- Carries the outer bearing of a swinging drive shaft and moves it 5.3 mm, forward by a cam and back by two springs.
- Datum: bearing axis in the forward position, and the pocket's floor; "out" is from that floor.
- Bearing: 32 mm outside, 10 wide, 2 to 12 out.
- Cam roller: 11 mm, bore 5.2, 5.8 long, axis 34.25 behind, 1.7 to 7.5 out.
- Springs: 8.5 mm outside, free length 30, axes 20 above and below, 9.25 out. They bear on fixed blades 3 mm thick, 15.5 behind, and are 12.5 long when forward. They must stay in the slide while it is fitted.
- Pocket: 18.45 radius round the bearing, 53.9 high from 7 to 36 behind, then 16 high to 45.5 behind, open outward, 20 deep.
- Roller force up to 59 N. Sandy water, no grease.
- 20,000 a year, assembled by hand.

Bearing, roller and springs have to go in as one unit, so the slide holds all three without screws. It is acetal, which slides in water and is springy enough for hooks.

A 36.6 mm ring guides it in the pocket with 0.15 mm to spare on each side. The bearing snaps between a shoulder and two hooks. A 2.5 mm web reaches back to a 5 mm pin for the roller, which a third hook keeps on. The roller's 59 N acts 3.4 mm from the web and bends the pin with 16 MPa. A rib 5.5 mm high runs round the web's nose and carries that load to the ring.

Each spring sits on a peg in an 18 mm window. Its longest working length is 17.8 mm, so once the pocket's blade has taken it over, it no longer touches the window's front.

Openings above the hooks let blades of the mould form their ledges, so no slides are needed.

The model, in CadQuery:

```python
"""Steering slide. The bearing's axis is x = y = 0; x runs behind, y up and z out, and the pocket's floor lies at z = 92.
A ring, and a web with the roller's pin and a window for each spring.
Behind the pin a rib runs round the web's nose, and past the hook's window to the ring.
The 1201 bearing snaps in between the ring's shoulder and two hooks, and the roller behind a third.
Each spring stands on a peg and bears on two prongs, until the pocket's blade passes between them and takes it over."""

import math
import cadquery as cq

WALL = 2.5
BARB = 0.7
LATCH = 0.2  # a barb passes its edge by this much
LAND = 6.5  # length of a seat that is moulded without draft
HUB_X = 114.5
SWING_D = 32
SWING_W = 10
PINION_Z = 12
IDLER_Z = 28
DRIVE_Z = 35
COARSE = 1.25
COARSE_Z = 10
OUTER_Z = 120
INNER_Z = 90
SHIFT = 0.25
DRIVE_Y = -COARSE * (OUTER_Z - COARSE_Z) / 2
STEER = COARSE * ((OUTER_Z - INNER_Z) / 2 - COARSE_Z)  # the way of the drive shaft's pinion from the wheel's outer gear ring to its inner one
IDLER_2_Y = DRIVE_Y + (DRIVE_Z + IDLER_Z) / 2
IDLER_1_Y = IDLER_2_Y + IDLER_Z
MAIN_Y = IDLER_1_Y + (IDLER_Z + PINION_Z) / 2 + SHIFT
PINION_TO = 130.5
BALL_X = -43
BALL_L = 7
PIVOT_X = BALL_X + BALL_L / 2  # where the drive shaft swings, at its far end
CAM_R = 40
FOLLOWER_D = 11
FOLLOWER_PIN = 5
FOLLOWER_X = 93.7
FOLLOWER_Y = MAIN_Y - CAM_R - FOLLOWER_D / 2
SLIDE_R, SLIDE_X, SLIDE_W, SLIDE_WEB = 18.3, 92.3, 16.6, 100
HOOK_T, HOOK_W = 1.5, 5.6
NOSE_RIB_T, NOSE_RIB_H = 1.8, 5.5  # the rib that carries the roller's pin back to the ring
SWING_X = SLIDE_X + HOOK_T + LATCH
LEAN_X = SWING_X + SWING_W / 2
SLIDE_TRAVEL = round(STEER * (LEAN_X - PIVOT_X) / ((HUB_X + PINION_TO) / 2 - PIVOT_X), 1)
SPRING_D = 8.5
SPRING_WIRE = 0.8
SPRING_L = 12.5
EAR_Y, EAR_W, SPRING_W, SPRING_PEG, BLADE_T = -40.75, 26.8, 20, 5, 3
SPRING_SEAT_Y = EAR_Y - SPRING_L
CAGE_Y = SPRING_SEAT_Y - SLIDE_TRAVEL - 0.2  # the front of the slide's windows, which hold the springs until it is in its pocket


def oblong(u0, u1, v0, v1, z):
    return cq.Wire.makePolygon([cq.Vector(u, v, z) for u, v in ((u0, v0), (u1, v0), (u1, v1), (u0, v1))], close=True)


def turned(points):
    """An outline in (r, z), revolved about z."""
    return cq.Workplane("XZ").polyline(points).close().revolve(360, (0, 0, 0), (0, 1, 0))


def hook_windows():
    """The ways by which the mould reaches the ledges of the slide's hooks: two for the bearing, and one for the roller."""
    half = HOOK_W / 2 + 0.2
    bearing = cq.Workplane(obj=cq.Solid.makeLoft([
        oblong(-half, half, seat - 2, seat + 0.45, SLIDE_X + HOOK_T),
        oblong(-half - 1.1, half + 1.1, seat - 3.1, seat + 0.66, SLIDE_X + SLIDE_W + 0.1)], True))
    roller = cq.Workplane(obj=cq.Solid.makeLoft([
        oblong(tread - 0.4, tread + 1.1, -half, half, FOLLOWER_X - LATCH),
        oblong(tread - 0.9, tread + 1.6, -half - 0.5, half + 0.5, SLIDE_WEB + WALL + 0.1)], True))
    return [bearing, bearing.rotate((0, 0, 0), (0, 0, 1), 180), roller]


ear, cage, nose, web_to = EAR_Y - DRIVE_Y, CAGE_Y - DRIVE_Y, FOLLOWER_Y - DRIVE_Y, SLIDE_WEB + WALL
seat, shoulder, tread = SWING_D / 2, SWING_X + SWING_W, nose - FOLLOWER_D / 2
hole, room, peg, prong = seat - 1.7, SPRING_D / 2 + 0.25, SPRING_D / 2 - SPRING_WIRE - 0.35, SLIDE_R + BLADE_T + 0.4
hook = (
    cq.Workplane("YZ").workplane(offset=-HOOK_W / 2)
    .polyline([(seat + 1, SLIDE_X), (seat + 0.2, SLIDE_X), (seat - BARB, SLIDE_X + HOOK_T - 0.3), (seat - BARB, SLIDE_X + HOOK_T),
               (seat + 1, SLIDE_X + HOOK_T)])
    .close().extrude(HOOK_W)
)
ledge = FOLLOWER_X - LATCH
roller_hook = (
    cq.Workplane("XZ").workplane(offset=-HOOK_W / 2)
    .polyline([(tread - 2.1, SLIDE_WEB), (tread - 1.5, SLIDE_X), (tread - 0.1, SLIDE_X), (tread + 0.9, ledge - 0.3),
               (tread + 0.9, ledge), (tread - 0.3, ledge), (tread - 0.3, SLIDE_WEB)])
    .close().extrude(HOOK_W)
)
half = [(0, SLIDE_R), (cage, SLIDE_R), (cage, SPRING_W - room), (ear, SPRING_W - room), (ear, SPRING_W - peg),
        (ear - SPRING_PEG, SPRING_W - peg + 0.6), (ear - SPRING_PEG, SPRING_W + peg - 0.6), (ear, SPRING_W + peg),
        (ear, SPRING_W + room), (cage, SPRING_W + room), (cage, prong), (cage - WALL, prong), (cage - WALL, EAR_W),
        (ear + WALL, EAR_W), (ear + WALL, 7), (nose, 4)]
other_half = [(u, -v) for u, v in half[::-1]]

# the web
slide = (
    cq.Workplane("XY", origin=(0, 0, SLIDE_WEB))
    .polyline(half)
    .threePointArc((nose + 4, 0), other_half[0])
    .polyline(other_half[1:], includeCurrent=True)
    .threePointArc((-SLIDE_R, 0), half[0])
    .close().extrude(WALL)
)

# the rib round the nose, which narrows by 1 degree on either side
rib = (
    cq.Workplane("XY", origin=(0, 0, web_to))
    .moveTo(hole, -7).lineTo(ear + WALL, -7).lineTo(nose, -4)
    .threePointArc((nose + 4, 0), (nose, 4))
    .lineTo(ear + WALL, 7).lineTo(hole, 7)
    .close().val()
)
lean = NOSE_RIB_H * math.tan(math.radians(1))
top = cq.Location((0, 0, NOSE_RIB_H))
rib_outside = cq.Solid.makeLoft([rib, rib.offset2D(-lean, "intersection")[0].moved(top)])
rib_inside = cq.Solid.makeLoft([rib.offset2D(-NOSE_RIB_T)[0], rib.offset2D(lean - NOSE_RIB_T)[0].moved(top)])
slide = slide.union(cq.Workplane(obj=rib_outside).cut(cq.Workplane(obj=rib_inside)))

# the ring and the ears, on both sides of the web
for z0, z1 in ((SLIDE_WEB, SLIDE_X), (web_to, SLIDE_X + SLIDE_W)):
    end_r = SLIDE_R - abs(z1 - z0) * math.tan(math.radians(0.8))
    slide = slide.union(turned([(0, z0), (SLIDE_R, z0), (end_r, z1), (0, z1)]))
    for way in (-1, 1):
        slide = slide.union(
            cq.Workplane("XY", origin=(ear + WALL / 2, way * (6 + EAR_W) / 2, z0))
            .rect(WALL, EAR_W - 6).extrude(math.copysign(3, z1 - z0))
        )


def is_root(edge):
    """The rib's inner foot, all round its pocket, and its straight outer feet."""
    c = edge.Center()
    if abs(c.z - web_to) > 1e-3 or c.x < hole:
        return False
    inner = abs(c.y) < 7 - NOSE_RIB_T + 0.1 and c.x < nose + 2
    return inner or abs(abs(c.y) - 7) < 0.01


slide = slide.edges().filter(is_root).fillet(NOSE_RIB_T / 2)

# the roller's pin
slide = slide.union(
    turned([(0, FOLLOWER_X - 0.5), (FOLLOWER_PIN / 2 - 0.4, FOLLOWER_X - 0.5), (FOLLOWER_PIN / 2, FOLLOWER_X),
            (FOLLOWER_PIN / 2, SLIDE_WEB), (0, SLIDE_WEB)]).translate((nose, 0, 0))
)

# the bearing's seat
slide = slide.cut(
    turned([(0, SLIDE_X), (seat + 0.7, SLIDE_X), (seat + 0.3, SLIDE_X + 0.5), (seat + 0.15, shoulder - LAND - 0.3),
            (seat, shoulder - LAND), (seat, shoulder), (hole, shoulder), (hole, shoulder + 2), (seat, shoulder + 2),
            (seat + 0.1, SLIDE_X + SLIDE_W), (0, SLIDE_X + SLIDE_W)])
)

# the hooks and their windows
slide = slide.union(hook).union(hook.rotate((0, 0, 0), (0, 0, 1), 180)).union(roller_hook)
for window in hook_windows():
    slide = slide.cut(window)

result = slide
```
